Design the flange that joins a robot joint's gear to the next link. Take the middle of the seam between them as zero, with heights positive toward the gear.

The gear's output ring is 60.98 across, and its end face lies at -2; the flange must centre it. M4 threads in the gear, eight on a 27 mm circle, start 4 behind that face and are 7 deep. Four hardened 4 mm pins stand 5.3 out of the ring on the same circle, every 90° from 22.5°, for crashes; the threads lie 29.25° either side of each pin. Up to 78 N m must pass without slip.

The link's sleeve has a bore of 76.6 from -4.75 to 4.25, where its end should rest on the flange. Twelve radial M3 x 8 screws hold it at height 0, from 15° on; their heads sit at radius 40.7. Below the sleeve the bore narrows to 72. The joint's housing surrounds the flange with 80.6 across, and its floor is at 6.5. Wires pass through an 8 mm middle. Any flange must fit any gear. Yearly need: 6,000.

Friction has to carry the torque, so the screws are tightened hard. Eight M4 of class 12.9 at about 5.6 kN give 8 × 5.6 kN × 0.15 × 13.5 mm = 91 N m, above the 78 asked. Each head's bearing face may be only 6.53 across, round a 4.5 hole, and then presses 5.6 kN on 17.6 mm², or 318 MPa. That is above the yield of 6061, 276 MPa, so the flange is 7075-T6, which yields at about 500.

It is turned as a dish. The recess, 61 across and 8 deep, centres the gear's ring. The floor is 5.5 thick, so an M4 x 16 screw engages 6.5 mm of the gear's thread. The spigot of 76.56 slides into the sleeve with 0.04 play, and a rim 80 across stops the sleeve's end.

The pins' holes are 4.1, loose enough for any gear; the pins bear only if the friction gives way. The radial M3 threads have 5.6 mm of engagement in the wall. A 2 mm radius at the central hole protects the wires.

The model, in CadQuery:

```python
"""Large output flange."""

import cadquery as cq

CLEARANCE = {2.5: 2.9, 3: 3.4, 4: 4.5, 6: 6.6}
LEAD_IN = 0.4
SLIP = 0.04
REAM_LEAD_IN = 0.3

# z runs from the middle of the output seam to the cap, and x to the side port.
r = 42.5  # at the seams
seam = 8.5  # length of the sleeve under the band
seam_screw = (3, 8, 12)  # thread, length, count
face = 6  # back of the output flange's rim
seat_z = 31  # of the rigid spline in the housing
roller = (61, 79, 3, 4)  # crossed roller bearing round the gear's cup: pitch circle, outside, roller, floor of the inner ring
gear = (20, 50.8, 29, 7.5)  # strain wave set: size, pitch diameter, length of the cup, width of the rigid spline
out_screw = (27, 4, 16, 8, 5.5)  # circle, thread, length, count, and the flange's floor under them; the dowels are as thick and as long

SKIRT = 2.2
GROOVE = 1.6
SLEEVE_WALL = 2.6
TUBE_BORE = 8
OUT_SPREAD = 0.65  # from a flange dowel to its screws, as a share of their mean pitch

spigot_r = r - GROOVE - SLEEVE_WALL
mouth_r = r - SKIRT
pot_z = seat_z - gear[2] - roller[3]
out_head_z = pot_z - out_screw[4]

FLANGE_DOWEL_PLAY = 0.1
BELL_MOUTH = 2
DISH_WALL = 3.5

# A dish that reaches into the next link's port; the roller bearing's inner ring sits in it.
half, spigot, well, bore = seam / 2, spigot_r - SLIP / 2, roller[0] / 2, TUBE_BORE / 2
rim = mouth_r - 0.3
flange = (
    cq.Workplane("XZ")
    .moveTo(bore + BELL_MOUTH, out_head_z)
    .lineTo(well + DISH_WALL + half + out_head_z, out_head_z)
    .lineTo(well + DISH_WALL, -half)
    .lineTo(spigot - LEAD_IN, -half)
    .lineTo(spigot, -half + LEAD_IN)
    .lineTo(spigot, half)
    .lineTo(rim, half)
    .lineTo(rim, face - 0.3)
    .lineTo(rim - 0.3, face)
    .lineTo(well + LEAD_IN, face)
    .lineTo(well, face - LEAD_IN)
    .lineTo(well, pot_z)
    .lineTo(bore + 0.3, pot_z)
    .lineTo(bore, pot_z - 0.3)
    .lineTo(bore, out_head_z + BELL_MOUTH)
    .tangentArcPoint((bore + BELL_MOUTH, out_head_z), relative=False)
    .close()
    .revolve(360, (0, 0, 0), (0, 1, 0))
)

# In pairs between the dowels, with nearly equal webs between all holes.
dowel_start = 180 / out_screw[3]
spread = OUT_SPREAD * 360 / out_screw[3]
dowel_d = out_screw[1] + FLANGE_DOWEL_PLAY
flange = (
    flange.copyWorkplane(cq.Workplane("XY", origin=(0, 0, pot_z)))
    .polarArray(out_screw[0] / 2, dowel_start - spread, 360, out_screw[3] // 2)
    .hole(CLEARANCE[out_screw[1]])
    .polarArray(out_screw[0] / 2, dowel_start + spread, 360, out_screw[3] // 2)
    .hole(CLEARANCE[out_screw[1]])
    .polarArray(out_screw[0] / 2, dowel_start, 360, out_screw[3] // 2)
    .cskHole(dowel_d, dowel_d + 2 * REAM_LEAD_IN, 90)
)

flange_wall = spigot_r - well
seam_hole = (
    cq.Workplane("YZ", origin=(well - 1, 0, 0))
    .circle(seam_screw[0] / 2)
    .extrude(flange_wall + 1)
)
for k in range(seam_screw[2]):
    flange = flange.cut(seam_hole.rotate((0, 0, 0), (0, 0, 1), 360 * (k + 0.5) / seam_screw[2]))

result = flange
```
